At the crank end of a table-top wool carder, a wall carries two shafts at y 101 and 287, z 153 from its lower front corner, each in two flanged 14 mm bushes with 8 mm barrels, pressed in from both faces; 30 N on the crank, with the drum's weight and the gears' share in a jam, puts up to about 90 N on the rear pair. A tray centred at z 54.5 and an upright rail centred at y 460 butt on its inner face, with 4 mm screws at 20, 58.5 and 97 and 6 mm dowels, 10 proud, at 39 and 78 along them, from y 0 or z 33. Two loose clamps with 7.9 mm hooks, whose jaws close 36 to 86 mm below the hook, must hold it to tables 15 to 50 thick; hands reach the tray past its front end, the wall comes off for work on the drums, and 400 are needed yearly.

The clamps decide the lower edge. For a 15 mm table the hooks must sit at least 21 above the table, and for a 50 mm table at most 36. Two 8.5 mm holes at z 30 suit both, with almost 26 mm of board under them to take the pull. They lie at y 180 and 390, on either side of the crank's shaft.

To open the tray to the hand, the front edge slopes back from 94 high to the top edge, 62 further back. The slope still leaves almost 43 mm of board in front of the front bush seat.

The material is 17 mm laminate-faced birch plywood, just deeper than the two 8 mm bush barrels, and stable in damp air. It is routed, with both 13.9 mm press seats cut in one set-up. Countersunk screw holes outside and 11 mm deep dowel holes inside let the wall come off and return in line.

The part in CadQuery (millimetres):

```python
"""Right side, lying on its inner face: X is the brief's y, Y is its z, and Z runs outward."""

import cadquery as cq

BOARD = 17
SIDE_H, TOP_L = 184, 378
SIDE_L, HEEL_H = 482, 158  # the rear of the sides
NOSE_H, NOSE_SET_BACK = 94, 62  # the right side slopes back, out of the hand's way
FOOT_R, CORNER_R = 4, 12
TRAY_Z = 54.5
RAIL_Y, RAIL_Z = 460, 33  # a second such board stands upright, 26 behind the swift's wires, and ties the sides
EDGE_SCREWS, EDGE_DOWELS = (20, 58.5, 97), (39, 78)  # along the edge of either board
DOWEL_D = 6
DOWEL_IN = 10
DOWEL_ROOM = 1
CLAMPS, CLAMP_D = [(180, 30), (390, 30)], 8.5  # the crank side is clamped at the table's edge, where the hand swings clear
FRAME_SCREW = (4, 40)
CLEAR = {2.5: 3, 3: 3.4, 3.5: 4, 4: 4.5}
BUSH_SEAT = 13.9
MODULE = 2
PINION_TEETH, IDLER_TEETH, WHEEL_TEETH = 14, 29, 56
AXIS_Z, LICKER_Y = 153, 101
IDLER_Y = [LICKER_Y + MODULE * (WHEEL_TEETH + k * IDLER_TEETH) / 2 for k in (1, 3)]
SWIFT_Y = IDLER_Y[1] + MODULE * (IDLER_TEETH + PINION_TEETH) / 2
AXES = [(LICKER_Y, AXIS_Z), (SWIFT_Y, AXIS_Z)]


def on_both_boards(places):
    return [(s, TRAY_Z) for s in places] + [(RAIL_Y, RAIL_Z + s) for s in places]


FRAME_SCREWS, DOWELS = on_both_boards(EDGE_SCREWS), on_both_boards(EDGE_DOWELS)

corners = [(0, 0), (SIDE_L, 0), (SIDE_L, HEEL_H), (TOP_L, SIDE_H), (NOSE_SET_BACK, SIDE_H), (0, NOSE_H)]
side = (
    cq.Workplane("XY")
    .polyline(corners)
    .close()
    .extrude(BOARD)
    .edges("|Z")
    .edges("<Y")
    .fillet(FOOT_R)
    .edges("|Z")
    .filter(lambda e: e.Center().y > FOOT_R + 1)
    .fillet(CORNER_R)
)

side = (
    side.faces(">Z")
    .workplane(origin=(0, 0, BOARD))
    .pushPoints(AXES)
    .hole(BUSH_SEAT)
    .pushPoints(FRAME_SCREWS)
    .cskHole(CLEAR[FRAME_SCREW[0]], 2 * FRAME_SCREW[0], 90)
    .pushPoints(CLAMPS)
    .hole(CLAMP_D)
)

# the dowels enter from the inner face
dowels = cq.Workplane("XY").pushPoints(DOWELS).circle(DOWEL_D / 2).extrude(DOWEL_IN + DOWEL_ROOM)

result = side.cut(dowels)
```
